Flat inductive switches on a runway's wall must sense where a travelling bridge is; this part is the target that rides on the bridge. It is screwed into two M5 threads, 24 mm apart, in the bridge's vertical end plate, over a cover of 3.04 mm; its datum is their midpoint, on the cover's outer face. The switches' faces lie 26.3 mm out from that face; they sense at their upper ends, 152 mm below the datum, and want a gap of 2.5 mm. Between them, from 50 to 69 mm down, the bridge's foot stands out 10 mm. Along the travel, the limit switch is centred 35 mm beyond the end of the stroke. It must stay off within the stroke, and be on when the bridge touches its buffer 55 mm beyond. No load acts on it. The workshop is oily; 20 are needed a year.

Width along the travel decides when the switch trips. At 45 mm, the edge reaches the switch's centre 12.5 mm beyond the stroke. At the buffer the target spans 32.5 to 77.5 mm, so it still covers the switch's centre at 35.

The rest is a path round the foot. From its screws the strip goes down 32 mm, steps outward above the foot, and then hangs 140 mm. Its inner face is 28.8 mm from the cover's outer face, which gives the 2.5 mm gap; washers under the foot of the strip can only widen it. If it comes out too wide, washers behind the switches' mounting plate close it. The lower end is 172 mm down and so covers 20 mm of the switch's sensing end.

Steel gives an inductive switch its full range. S235 sheet of 3.04 mm, laser-cut and bent twice, is stiff enough for an unloaded flag. It is painted.

The model, in CadQuery:

```python
"""X dog. Hangs from the end cover past the X switches; its origin lies between its screws, on the cover's face. y is up, and z points out from the bridge."""

import cadquery as cq

T3 = 3.04
T6 = 6.35
T10 = 9.53
CLEAR = {3: 3.4, 4: 4.5, 5: 5.5, 6: 6.6, 8: 9, 10: 11, 12: 13.5, 16: 17.5}  # ISO 273 medium


def pair(a, x=0, y=0):
    return [(x - a, y), (x + a, y)]


SPAN = 2700
SWITCH_H = 10
SENSE_GAP = 2.5
RUNWAY_W = 200
BEAM_TUBE_L = 2855
BEAM_END = BEAM_TUBE_L / 2 + T10
X_DOG_W, X_DOG_SCREWS_Z, X_DOG_STEP_Z, X_DOG_END_Z = 45, -100, -132, -272  # its width, then heights from the middle of the bridge's beam; washers under the dog widen its gap
X_DOG_SCREWS = pair(12)


def folded(line, other, bends, t, length):
    """Sheet bent at right angles with an inner radius of 1.3 t. line, other: (y, z) corners of the underside and the top; bends: (inside, outside) corners of each bend."""
    radius = round(1.3 * t, 1)
    sheet = cq.Workplane("YZ").polyline(line + other[::-1]).close().extrude(length / 2, both=True)
    for inside, outside in bends:
        sheet = sheet.edges(cq.selectors.NearestToPointSelector((0, *inside))).fillet(radius)
        sheet = sheet.edges(cq.selectors.NearestToPointSelector((0, *outside))).fillet(radius + t)
    return sheet


out = SPAN / 2 + RUNWAY_W / 2 + T6 + SWITCH_H + SENSE_GAP - BEAM_END - T3
step, end = X_DOG_STEP_Z - X_DOG_SCREWS_Z, X_DOG_END_Z - X_DOG_SCREWS_Z
line = [(end, out), (step, out), (step, 0), (10, 0)]
other = [(end, out + T3), (step + T3, out + T3), (step + T3, T3), (10, T3)]
part = folded(line, other, [(line[1], other[1]), (other[2], line[2])], T3, X_DOG_W)
screws = cq.Workplane("XY").pushPoints(X_DOG_SCREWS).circle(CLEAR[5] / 2).extrude(T3)

result = part.cut(screws)
```
